Elbow of a 10 kg welding robot, swinging on axis 3 (y) and carrying axis 4 (x) 160 mm above it. Sizes in mm: on axis 3 a reducer enters from -y (flange 133, back at y=-42, pilot 108, sixteen M5 on 123) and its motor from +y (face y=-6, pilot 70, four M6 on 90), under a cap at y=82 (four M4 on 133); on axis 4 a reducer seats at x=85 (pilot 62, twelve M4 on 77, screwed from behind, four of them studs whose posts carry the motor's plate), its 60-square motor and belt inside, 51 lower, reached under a 45° rear cover through x=-114, z=172 (four M4, 93 by 114). It also takes an M32 cable gland at x=-35, z=168, a 5 kg wire feeder on top (four M8, 50 by 26), and 7.2 kN from end stops at radius 84.5, on flanks 87° and 103° from x; 800 a year, in welding dust.

Two crossing drives, a belt and cables need a hollow box, and its weight hangs on the arm. So it is an aluminium sand casting with a core and 6 mm walls, parted on its middle plane.

The pilots for the axis 3 reducer and motor, 108 and 70 mm, are both bored from the arm side in one setting, which keeps motor and gear in line. The axis 4 reducer seats against a 10 mm wall, and its screws pass through from behind. The opening under the slanted rear cover gives a driver its way to them, and lets motor and belt in.

The stop lug spans 16°, about 21 mm at its root on the drum, and is 29 mm deep, from its free end to the inside of the housing's wall, where the core cuts it off: 7200/(21×29) = 12 MPa in shear. The load lies 9.5 mm above the root, which adds 7200×9.5/(29×21²/6) = 32 MPa in bending; cast aluminium bears both. The feeder's M8 threads end blind, 12 mm deep in ribs 20 mm thick, so they open no way for dust. A drilled port lets the axis 3 grease out below.

The model, in FreeCAD:

```python
"""Elbow housing."""

import math
import FreeCAD as App
import Part
from FreeCAD import Vector


def frame(origin, x_dir, z_dir):
    """The placement whose x and z axes point these ways."""
    x, z = Vector(*x_dir).normalize(), Vector(*z_dir).normalize()
    return App.Placement(Vector(*origin), App.Rotation(x, z.cross(x), z, "ZXY"))


ELBOW_OFFSET = 160
RANGE = {"J1": (-165, 165), "J2": (-95, 70), "J3": (-85, 75), "J4": (-180, 180), "J5": (-115, 115), "J6": (-360, 360)}
STOCK = 3  # on the machined faces of castings
DRAFT = 1.5
LEAD_IN = 0.5
SEAM_Y, SEAM_GAP, REGISTER = -80, 2, 4  # where the housing faces the upper arm; the gap between them; how deep the reducer's output sits in the arm
PITCH = {3: 0.5, 4: 0.7, 5: 0.8, 6: 1, 8: 1.25, 10: 1.5, 16: 2, 32: 1.5}
CLEAR = {3: 3.4, 4: 4.5, 5: 5.5, 6: 6.6, 8: 9, 10: 11, 16: 17.5}
OVERRUN = 2
ZERO_NOTCH = (16, 8, 4)

# An AC servo motor with brake and absolute encoder. Its flange face is z = 0 and its shaft points up.
MOTOR_750 = {"pilot": (70, 3),  # diameter, height
             "bolts": (90, 4, 6)}  # circle, count, thread

# Reducers. The output face is z = 0 and the motor lies above. Outlines are steps (diameter, from, to).
J3_GEAR = {"output": [(94, 0, 10), (84, 10, 22), (76, 22, 62)],
           "case": [(108, 11, 22), (133, 22, 44), (108, 44, 52)],
           "case_bolts": (123, 16, 5)}  # circle, count, thread
J4_GEAR = {"case": [(85, 14.1, 42), (62, 42, 53)],
           "case_bolts": (77, 12, 4)}
J3_MOTOR_Y = -6
J4_BELT_X = 54
J4_WALL_X = 75
ELBOW_DRUM_R, ELBOW_BARREL_R, ELBOW_END_Y, ELBOW_WALL = 76, 73, 82, 6
ELBOW_CAP_BOLTS = (133, 4, 4)
COLLAR_X, COLLAR_R = 112, 57
ELBOW_HALF, ELBOW_GLAND = 66, (-35, 168)
LUG_R, LUG_FLANKS = 93, (-RANGE["J3"][0] + OVERRUN, 180 - RANGE["J3"][1] - OVERRUN)  # the lug that meets the elbow stops
J3_DRAIN_Y, J3_NOTCH_ANGLE = -27, 135
REAR_SEAT = frame((-114, 0, 172), (1, 0, 1), (-1, 0, 1))
REAR_OPENING = [(-76, 51), (60, 51), (88, 36)]  # corners of one side; its sill lies below the lowest screws of the J4 reducer
ACCESSORY_SEAT, ACCESSORY_HOLES = frame((45, 0, 246), (1, 0, -0.2), (0.2, 0, 1)), (50, 26)  # four M8, for a wire feeder
ACCESSORY_RIB_T, ACCESSORY_THREAD = 20, 12  # the threads end blind in ribs under the roof
REAR_SCREWS = [(u, v) for u in (-48, 45) for v in (-57, 57)]
ELBOW_FACETS = [((0, ELBOW_HALF, 160), (0, 1, 0)), ((75, ELBOW_HALF, 160), (0.45, 1, 0)), ((78, ELBOW_HALF, 190), (0.2, 1, 0.85)),
                ((112, 0, 231), (0.2, 0.05, 1)), ((-14, 0, 256), (-0.35, 0.05, 1)), ((-180, 0, 126), (-1, 0.05, -0.42)), ((0, 0, 67), (0, 0.05, -1)),
                ((0, ELBOW_HALF, 116), (0, 1, -0.28)), ((70, ELBOW_HALF, 152), (0.1, 1, -0.27)),
                ((93, 0, 104), (0.8, 0.45, -0.5)), ((104, 0, 160), (1, 0.3, 0)),
                ((104, 0, 222), (0.7, 0.05, 1))]
FOREARM_START = 127


def outline(corners, grow=0):
    """A closed wire from corners (point, fillet radius); grow moves a fully rounded convex one outwards."""
    bends = []
    for k, (point, radius) in enumerate(corners):
        if not radius:
            bends.append([point])
            continue
        back = (corners[k - 1][0] - point).normalize()
        ahead = (corners[(k + 1) % len(corners)][0] - point).normalize()
        half = back.getAngle(ahead) / 2
        inward = (back + ahead).normalize()
        centre = point + inward * (radius / math.sin(half))
        run = radius / math.tan(half)
        bends.append([centre + (p - centre) * (1 + grow / radius)
                      for p in (point + back * run, centre - inward * radius, point + ahead * run)])
    edges = []
    for k, bend in enumerate(bends):
        edges.append(Part.LineSegment(bends[k - 1][-1], bend[0]).toShape())
        if len(bend) == 3:
            edges.append(Part.Arc(*bend).toShape())
    return Part.Wire(edges)


def turned(profile, plane=App.Placement()):
    """A solid of revolution about the plane's normal, from corners (r, z) or (r, z, fillet radius)."""
    half = outline([(Vector(corner[0], 0, corner[1]), corner[2] if len(corner) == 3 else 0) for corner in profile])
    body = Part.Face(half).revolve(Vector(0, 0, 0), Vector(0, 0, 1), 360)
    return body.transformed(plane.toMatrix())


def along_y(x=0, y=0, z=0):
    return frame((x, y, z), (1, 0, 0), (0, 1, 0))


def along_x(x=0, y=0, z=0):
    return frame((x, y, z), (0, 1, 0), (1, 0, 0))


def polar(r, angle, about=(0, 0)):
    return (about[0] + r * math.cos(math.radians(angle)), about[1] + r * math.sin(math.radians(angle)))


def lean(height, angle=DRAFT):
    return height * math.tan(math.radians(angle))


def below(body, point, normal):
    """What is left of a body under the plane through the point."""
    block = Part.makeBox(4000, 4000, 2000, Vector(-2000, -2000, 0))
    place = App.Placement(point, App.Rotation(Vector(0, 0, 1), normal))
    return body.cut(block.transformed(place.toMatrix()))


def faceted(facets, radius, inset=0):
    """A body of flat facets with rounded edges, symmetric in y; inset gives the room inside a wall."""
    body = Part.makeBox(1400, 1400, 1400, Vector(-700, -700, -700))
    for (x, y, z), (nx, ny, nz) in facets:
        for hand in (1, -1):
            normal = Vector(nx, hand * ny, nz).normalize()
            body = below(body, Vector(x, hand * y, z) - normal * radius, normal)
    return Part.makeSolid(body.Solids[0].makeOffsetShape(radius - inset, 1e-4, inter=True))


def blend(part, body, radius):
    """Adds a body to the part, with a fillet where the two meet."""
    joined = part.fuse(body)
    seam = []
    for edge in joined.Edges:
        if edge.Degenerated:
            continue
        middle = Part.Vertex(edge.valueAt((edge.FirstParameter + edge.LastParameter) / 2))
        if all(middle.distToShape(shape.Shells[0])[0] < 0.005 for shape in (part, body)):
            seam.append(edge)
    return joined.makeFillet(radius, seam)


def pad(plane, length, width, radius, height, both=False, draft=DRAFT):
    """A drafted boss with rounded corners, standing on the plane."""
    x, y = length / 2, width / 2
    corners = [(-x, -y), (x, -y), (x, y), (-x, y)]
    foot = outline([(Vector(u, v, 0), radius) for u, v in corners])
    if draft:
        back = lean(height, draft)
        top = outline([(Vector(u, v, height), radius) for u, v in corners], -back)
        boss = Part.makeLoft([foot, top], True, True)
    else:
        boss = Part.Face(foot).extrude(Vector(0, 0, height))
    if both:
        boss = boss.fuse(boss.mirror(Vector(0, 0, 0), Vector(0, 0, 1)))
    return boss.transformed(plane.toMatrix())


REACH = 250  # how far recesses are cut clear above their floor


def flat(z, box):
    """All that stands above z within the box (x0, y0, x1, y1) is faced off."""
    x0, y0, x1, y1 = box
    return [Part.makeBox(x1 - x0, y1 - y0, 15, Vector(x0, y0, z))]


def seat(d, z, at=(0, 0), mouth=None):
    """A round recess with its floor at z. One that has a mouth is a fit, with a lead-in there."""
    r, above = d / 2, z + REACH
    top = [(r, above)] if mouth is None else [(r, mouth - LEAD_IN), (r + LEAD_IN + 0.1, mouth + 0.1),
                                              (r, mouth + 0.1), (r, above)]
    return [turned([(0, z), (r, z), *top, (0, above)]).translated(Vector(*at, 0))]


def pocket(length, width, radius, z, at=(0, 0), angle=0):
    place = App.Placement(Vector(*at, z), App.Rotation(Vector(0, 0, 1), angle))
    return [pad(place, length, width, radius, REACH, draft=0)]


def tap_drill(d, depth):
    """Diameter and depth of the hole under a thread."""
    pitch = PITCH[d]
    return round(d - pitch + 0.001, 1), depth + 2 * pitch


def holes(kind, d, points, z, depth):
    """Holes from z down. kind: drill, flat (a counterbore or spot face), ream or tap (d is then the thread)."""
    r, top = d / 2, 8 if kind == "flat" else 0.5
    floor = [(0, -depth)]
    if kind == "tap":
        core, deep = tap_drill(d, depth)
        floor = [(0, -deep), (core / 2, -deep), (core / 2, -depth)]
    hole = turned([*floor, (r, -depth), (r, top), (0, top)])
    return [hole.translated(Vector(x, y, z)) for x, y in points]


def back_face(d, points, z, depth):
    """Round recesses under z, which give screw heads a seat on the far side of a wall."""
    return [Part.makeCylinder(d / 2, depth, Vector(x, y, z - depth)) for x, y in points]


def ring(bolts, start=0, about=(0, 0)):
    circle, count = bolts[:2]
    return [polar(circle / 2, start + 360 * k / count, about) for k in range(count)]


def grid(length, width, about=(0, 0)):
    return [(about[0] + x, about[1] + y) for x in sorted({-length / 2, length / 2}) for y in sorted({-width / 2, width / 2})]


def square(half, about=(0, 0)):
    return (about[0] - half, about[1] - half, about[0] + half, about[1] + half)


def seal_seat(bore, z, at=(0, 0), cord=2):
    """The recess round a spigot in which its flange squeezes an O-ring by a quarter."""
    return seat(bore + 2.7 * cord, z - 0.75 * cord, at)


def zero_notch(r, angle, z=0, about=(0, 0)):
    """A radial notch in the edge of the face at z."""
    length, width, depth = ZERO_NOTCH
    return pocket(length, width, 2.5, z - depth, polar(r, angle, about), angle % 180)


def machine(body, sides):
    """Cuts the features of these sides out of the body."""
    for plane, cuts in sides.values():
        body = body.cut([tool.transformed(plane.toMatrix()) for tools in cuts.values() for tool in tools])
    return body


def facing(way, origin=(0, 0, 0)):
    """The plane of a side that looks that way; its x is the piece's x, or y on the two ends."""
    return frame(origin, (0, 1, 0) if way[0] else (1, 0, 0), way)


DOWN = (0, 0, -1)
NEAR = (0, 1, 0)
FAR = (0, -1, 0)
FRONT = (1, 0, 0)


def accessory_ribs():
    x_dir = ACCESSORY_SEAT.Rotation.multVec(Vector(1, 0, 0))
    return [pad(frame(ACCESSORY_SEAT.multVec(Vector(hand * ACCESSORY_HOLES[0] / 2, 0, (STOCK - ACCESSORY_RIB_T) / 2)), x_dir, NEAR),
                18, STOCK + ACCESSORY_RIB_T, 3, 21, both=True) for hand in (1, -1)]


def elbow_skin():
    front = COLLAR_X + STOCK
    skin = faceted(ELBOW_FACETS, 12)
    skin = blend(skin, turned([(0, 50), (COLLAR_R + 3, 50), (COLLAR_R, front + 5), (0, front + 5)], along_x(z=ELBOW_OFFSET)), 8)
    for hand in (1, -1):
        skin = below(skin, Vector(front + 1, 0, 0), Vector(1, hand * 0.025, 0))
        skin = below(skin, REAR_SEAT.multVec(Vector(0, 0, STOCK + 1)), Vector(-1, hand * 0.035, 1))
    skin = blend(skin, turned([(0, SEAM_Y - STOCK), (ELBOW_DRUM_R - 1.5, SEAM_Y - STOCK), (ELBOW_DRUM_R + 0.6, 0),
                               (ELBOW_DRUM_R + 0.4, 6, 6), (ELBOW_BARREL_R + 1.4, 11, 6),
                               (ELBOW_BARREL_R, ELBOW_END_Y + STOCK), (0, ELBOW_END_Y + STOCK)], along_y()), 5)
    skin = skin.fuse(turned([(0, 0), (46, 0), (44, 74, 12), (0, 74)], along_y(-12, 0, 44)))  # hump over the J3 plugs
    for rib in accessory_ribs():
        skin = skin.fuse(rib)
    first, second = LUG_FLANKS
    corners = [polar(66, first), polar(LUG_R, first), polar(LUG_R, second), polar(66, second)]
    tip = outline([(Vector(x, SEAM_Y + 1, z), 2) for x, z in corners])
    root = outline([(Vector(x, SEAM_Y + 1 + 36, z), 2) for x, z in corners], lean(36, 1))
    return skin.fuse(Part.makeLoft([tip, root], True, True))


def flange_of(gear):
    """The widest step of a reducer's case: diameter, from, to."""
    return max(gear["case"])


def case_holes(gear, about=(0, 0)):
    return ring(gear["case_bolts"], 180 / gear["case_bolts"][1], about)


CARRIER_OUT = SEAM_GAP + REGISTER  # how far a carrier's face stands out of its housing


def reducer_pocket(gear, motor, motor_y, half):
    """The stepped bore of a housing that takes a cycloidal reducer from one side and its motor from the other."""
    flange, _, back = flange_of(gear)
    pilot, _, end = gear["case"][-1]
    tail, _, length = gear["output"][-1]
    size = gear["case_bolts"][2]
    return {"rim": flat(0, square(half)),
            "flange room": seat(flange + 3, CARRIER_OUT - back),
            "case register": seat(pilot, CARRIER_OUT - end - 1, mouth=CARRIER_OUT - back),
            "grease room": seat(tail + 4, CARRIER_OUT - length - 3),
            "motor register": seat(motor["pilot"][0], SEAM_Y - motor_y - STOCK - 1, mouth=CARRIER_OUT - length - 3),
            "case screws": holes("tap", size, case_holes(gear), CARRIER_OUT - back, 2 * size + 5)}


J4_SEAT_X = FOREARM_START - flange_of(J4_GEAR)[2]
ELBOW_SIDES = {
    "arm side": (facing(FAR, (0, SEAM_Y, 0)), {
        **reducer_pocket(J3_GEAR, MOTOR_750, J3_MOTOR_Y, ELBOW_DRUM_R + 4),
        "zero notch": zero_notch(ELBOW_DRUM_R - 4, J3_NOTCH_ANGLE),
        "gland seat": seat(46, ELBOW_HALF - 1 + SEAM_Y, ELBOW_GLAND),
        "gland": holes("tap", 32, [ELBOW_GLAND], ELBOW_HALF - 1 + SEAM_Y, 14)}),
    "cap side": (facing(NEAR), {
        "rim": flat(ELBOW_END_Y, square(ELBOW_DRUM_R)),
        "motor seat": seat(108, J3_MOTOR_Y),
        "motor seal seat": seal_seat(MOTOR_750["pilot"][0], J3_MOTOR_Y),
        "motor screws": holes("tap", 6, ring(MOTOR_750["bolts"], 45), J3_MOTOR_Y, 14),
        "cap screws": holes("tap", 4, ring(ELBOW_CAP_BOLTS, 45), ELBOW_END_Y, 11),
        "key hole seat": holes("flat", 16, [(J4_BELT_X, -ELBOW_OFFSET)], ELBOW_HALF, 1),
        "key hole": holes("tap", 8, [(J4_BELT_X, -ELBOW_OFFSET)], ELBOW_HALF - 1, 10)}),
    "collar": (facing(FRONT, (0, 0, ELBOW_OFFSET)), {
        "rim": flat(COLLAR_X, square(COLLAR_R + 4)),
        "zero notch": zero_notch(COLLAR_R, 180, COLLAR_X),
        "reducer room": seat(flange_of(J4_GEAR)[0] + 2, J4_SEAT_X),
        "reducer register": seat(J4_GEAR["case"][-1][0], J4_WALL_X - STOCK, mouth=J4_SEAT_X),
        "case screws": holes("drill", CLEAR[4], case_holes(J4_GEAR), J4_SEAT_X, 13),
        "screw seat": back_face(88, [(0, 0)], J4_WALL_X, 4)}),
    "rear seat": (REAR_SEAT, {
        "rim": flat(0, (-100, -70, 120, 70)),
        "cover screws": holes("tap", 4, REAR_SCREWS, 0, 11)}),
    "accessory pad": (ACCESSORY_SEAT, {
        "ribs": flat(0, (-38, -24, 38, 24)),
        "screws": holes("tap", 8, grid(*ACCESSORY_HOLES), 0, ACCESSORY_THREAD)}),
    "grease drain": (facing(DOWN, (0, J3_DRAIN_Y, -ELBOW_DRUM_R)), {
        "port": holes("tap", 8, [(0, 0)], 0, 11),
        "passage": holes("drill", 6, [(0, 0)], 0, 38)}),
}


def rear_outline(side, z):
    corners = [(u, -v) for u, v in side] + side[::-1]
    return outline([(Vector(u, v, z), 14) for u, v in corners])


def elbow_core():
    core = faceted(ELBOW_FACETS, 12, ELBOW_WALL)
    core = below(core, Vector(J4_WALL_X - 2, 0, 0), Vector(1, 0, 0))
    core = below(core, REAR_SEAT.multVec(Vector(0, 0, -9)), Vector(-1, 0, 1))
    core = core.cut(turned([(0, -90), (ELBOW_DRUM_R - 1, -90), (ELBOW_DRUM_R - 1, 90), (0, 90)], along_y()))
    core = core.cut(turned([(0, -70), (25, -70), (23, -55), (0, -55)], along_y(ELBOW_GLAND[0], 0, ELBOW_GLAND[1])))
    for rib in accessory_ribs():
        core = core.cut(rib)
    opening = Part.Face(rear_outline(REAR_OPENING, -12)).extrude(Vector(0, 0, 43))
    core = core.fuse(opening.transformed(REAR_SEAT.toMatrix()))
    core = core.fuse(turned([(0, -110), (64, -110), (64, -45), (50, -45), (50, -36), (37, -36), (37, -24),
                             (32, -24), (32, J3_MOTOR_Y + STOCK), (53, J3_MOTOR_Y + STOCK), (55, -19, 4),
                             (69, -19, 4), (66, ELBOW_END_Y - 24), (61, ELBOW_END_Y - 16), (61, ELBOW_END_Y + 30), (0, ELBOW_END_Y + 30)], along_y()))
    core = core.fuse(pad(App.Placement(Vector(-4, 27, 45), App.Rotation()), 64, 42, 10, 50, draft=0))
    core = core.fuse(turned([(0, 60), (28, 60), (28, J4_SEAT_X + STOCK), (40, J4_SEAT_X + STOCK), (40, COLLAR_X + 30), (0, COLLAR_X + 30)],
                            along_x(z=ELBOW_OFFSET)))
    return core


housing = elbow_skin().cut(elbow_core())
housing = machine(housing, ELBOW_SIDES)

result = housing.removeSplitter()
Part.show(result)
```
